Above the detector of an X-ray stand, a lifting drive sits on the front of an upright aluminium tray and needs a cover. The tray's face is 300 mm wide and 630 mm high, with 45 mm radii at its top corners. Measure from the middle of its lower edge. The motor and its bracket stand 68 mm out from the face, up to 590 mm high. Two brackets, whose outer sides are 139 mm from the middle, reach 138 mm out at the foot, and a cable reaches 165 mm out at 45 mm height.

The foot stands over a plate at height 0, through which cables pass. At 93 mm height a neighbouring hood leaves an opening. Its front edge is 196 mm out from the face; it is 284 mm wide there, with 46 mm corner radii, and its sides spread by 3° each toward the tray. Fixings may come through the tray from behind, 135 mm each side of the middle. Staff bump into the cover and wipe it with disinfectant; no screw may show. Yearly need: 150.

At 150 a year a shell this large doesn't pay for an injection mould, so it is vacuum-formed from flame-retardant ABS and painted. The wall is drawn 3 mm thick. Over a tool this deep the sheet stretches to about twice its area, so it must start at about 6 mm.

It draws off the tool away from the tray. The sides lean in by 3° for that, and the top slopes at 19°. The contents are deepest at the foot, so the front leans back as it rises: the cover is about 203 mm deep at the bottom, and passes the hood's opening with 2 to 3 mm to spare.

Its rim follows the tray's outline and stops 1 mm short of the face, so the two never grind. Edges are rounded to 45 mm, like the tray's corners, which suits wiping and bumps. The lower end is trimmed open for the cables, 1 mm above the plate. The shell has no holes: its flat sides give room to bond tapped blocks inside, for screws from behind.

CAD program (CadQuery, mm):

```python
"""Lift cover. x = 0 is the tray's middle and z = 0 its lower edge; the tray's face lies at y = 347, and the cover reaches out from it toward -y.
TRAY_Z and the heights in LIFT_COVER_SIDE count from the floor, 1605 below the tray's lower edge."""

import math
import cadquery as cq


def slope(angle):
    return math.tan(math.radians(angle))


FORM_DRAFT = 3
COVER_WALL = 3
LIFT_HALF = 150
TRAY_Y = (347, 392)
TRAY_Z = (1605, 2235)
LIFT_EDGE = 45
LIFT_COVER_SIDE = [(420, 1510, 0), (420, 2262, 0), (212, 2190, 90), (134, 1530, 50)]  # y, z, radius


def prism(plane, points, start, end, inset=0):
    """Extrudes a polygon from start to end along the plane's normal, its edges moved in by inset."""
    profile = cq.Workplane(plane).workplane(offset=start).polyline(points).close()
    if inset:
        profile = profile.offset2D(-inset)
    return profile.extrude(end - start)


def lift_cover_body(wall=0):
    half = lambda y: LIFT_HALF + (y - TRAY_Y[0] + 1) * slope(FORM_DRAFT)
    plan = [(s * half(y), y) for y, s in ((50, -1), (400, -1), (400, 1), (50, 1))]
    side = [(y, z - TRAY_Z[0]) for y, z, _ in LIFT_COVER_SIDE]

    body = prism("YZ", side, -200, 200, wall)
    for (y, z), (_, _, radius) in zip(side, LIFT_COVER_SIDE):
        if radius:
            body = body.edges(cq.selectors.NearestToPointSelector((0, y, z))).fillet(radius - wall)
    body = body.intersect(prism("XY", plan, -200, 800, wall))

    # The edges between side and plan are rounded, but for those at the open back
    return body.edges("not (|X or |Z)").fillet(LIFT_EDGE - wall)


result = (
    lift_cover_body()
    .cut(lift_cover_body(COVER_WALL))
    .intersect(cq.Workplane("XY").box(400, TRAY_Y[0] - 1, 699, centered=False).translate((-200, 0, 1)))
)
```
